Under each motor of a spraying drone hangs a nozzle, and this part carries it and brings it liquid. It is fixed to the housing's underside by four M3 threads on a 20 mm square about the motor's axis. The bought nozzle has a male M10 thread 20 mm long, and its shoulder with an O-ring must sit 114 mm below that face; its tip ends 38 mm lower still. A 6 x 4 mm hose arrives from the arm's side, about 23 mm below the face, with 0.45 L/min at 4 bar. People knock nozzles against crates: allow for 50 N sideways at the tip. The liquids are pesticides, and 40,000 stems are used a year.

A pipe, a bracket and a hose fitting in one piece save joints that could leak, so I mould the stem in PA6-GF30 and tap only the nozzle's thread.

The knock decides the diameter. The stem is 13 mm thick, and its weakest place is 15 mm below the face, where it is cored out to about 8 mm. There 50 N at 137 mm makes 38 MPa. Above, it widens into a flange 30 mm across and 3 mm thick.

The hose tail has two barbs and a collar for a crimped ferrule. Its bore narrows to a little over 2 mm, where the liquid runs at about 2 m/s, so it costs hardly any pressure. The main bore widens downward from 5.8 mm, so that its core draws out.

At the bottom the stem grows to 18 mm, which gives the M10 thread its wall and the O-ring a flat seat. The core in the top keeps the wall even where no liquid flows.

CAD program (CadQuery, mm):

```python
"""Nozzle stem. The face that it is screwed to lies at z = -35, the nozzle points down, and the hose comes from -x."""

import math
import cadquery as cq

HOSE_D = 6
POD_BOTTOM = -33
STEM_D, STEM_END, STEM_FLANGE, STEM_FLANGE_W, STEM_BARB_Z, BARB_L = 13, -138, 3, 30, -58, 24
STEM_SCREWS = [(x, y) for x in (-10, 10) for y in (-10, 10)]
STEM_BORE = 5.8
BARB_BORE = 2.4
FERRULE_L = 13
TAP_DRILL = {3: 2.5, 4: 3.3, 5: 4.2, 6: 5, 8: 6.8, 10: 8.5}


def turned(profile):
    """Revolves a profile of (radius, z) corners about z."""
    return cq.Workplane("XZ").polyline(profile).close().revolve(360, (0, 0, 0), (0, 1, 0))


def hose_tail(hose, length):
    """A moulded tail with two barbs, and behind them a collar for the ferrule."""
    r, collar = hose / 2, length - FERRULE_L
    profile = [(0, 0), (r + 0.8, 0), (r + 0.8, collar), (r, collar), (r, collar + 3), (r - 0.95, collar + 3),
               (r - 0.95, length - 7), (r - 0.7, length - 7), (r - 0.95, length - 3), (r - 0.7, length - 3),
               (r - 1, length), (0, length)]
    return (
        cq.Workplane("XZ", origin=(0, 0, STEM_BARB_Z))
        .polyline([(-along, radius) for radius, along in profile])
        .close()
        .revolve(360, (0, 0, 0), (1, 0, 0))
    )


def tapped(z, size, depth, thread):
    """A tapped hole that enters at z and runs up."""
    r, wide = TAP_DRILL[size] / 2, size / 2
    return turned([(0, z - 1), (wide, z - 1), (wide, z + thread), (r, z + thread), (r, z + depth),
                   (0, z + depth + 0.3 * TAP_DRILL[size])])


STEM_TOP, STEM_COLLAR, NOZZLE_THREAD = POD_BOTTOM - 2, 11, 20


def nozzle_stem_moulding():
    r, w, under, end = STEM_D / 2, STEM_FLANGE_W / 2, STEM_TOP - STEM_FLANGE, STEM_END - STEM_COLLAR

    # flange, its underside drafted to both sides of the parting at y = 0
    flange = (
        cq.Workplane("XY", origin=(0, 0, under - 1))
        .polyline([(-w, 0), (0.4 - w, -w), (w - 0.4, -w), (w, 0), (w - 0.4, w), (0.4 - w, w)])
        .close()
        .extrude(STEM_FLANGE + 1)
        .edges("|Z")
        .edges("<Y or >Y")
        .fillet(4)
    )
    low, half = under - 0.13, 22
    rise = half * math.tan(math.radians(0.6))
    drafted = (
        cq.Workplane("YZ")
        .polyline([(-half, STEM_TOP + 1), (-half, low + rise), (0, low), (half, low + rise), (half, STEM_TOP + 1)])
        .close()
        .extrude(2 * w, both=True)
    )
    stem = flange.intersect(drafted)

    # stem and hose tail
    stem = stem.union(turned([(0, STEM_TOP), (r + 2, STEM_TOP), (r + 2, under - 1), (r, under - 12), (r, end + 32),
                              (r + 2.5, end + 22), (r + 2.5, end), (0, end)]))
    stem = stem.union(hose_tail(HOSE_D, BARB_L))

    # bores
    bore = turned([(0, end), (3.8, end), (STEM_BORE / 2, STEM_BARB_Z - 2.4), (STEM_BORE / 2, STEM_BARB_Z + 2.4),
                   (0, STEM_BARB_Z + 2.4)])
    barb_bore = (
        cq.Workplane("YZ", origin=(-BARB_L, 0, STEM_BARB_Z))
        .circle(BARB_BORE / 2)
        .extrude(BARB_L, taper=0.3)
    )
    pocket = (
        cq.Workplane("YX", origin=(0, 0, STEM_TOP))
        .circle(9.5 / 2)
        .extrude(STEM_TOP - (STEM_BARB_Z + 5.4), taper=2.5)
    )
    screws = (
        cq.Workplane("XY", origin=(0, 0, under - 1))
        .pushPoints(STEM_SCREWS)
        .circle(3.2 / 2)
        .extrude(STEM_FLANGE + 1)
    )
    return stem.cut(bore).cut(barb_bore).cut(pocket).cut(screws)


blank = nozzle_stem_moulding()

result = blank.cut(tapped(STEM_END - STEM_COLLAR, 10, NOZZLE_THREAD + 5, NOZZLE_THREAD + 2.5))
```
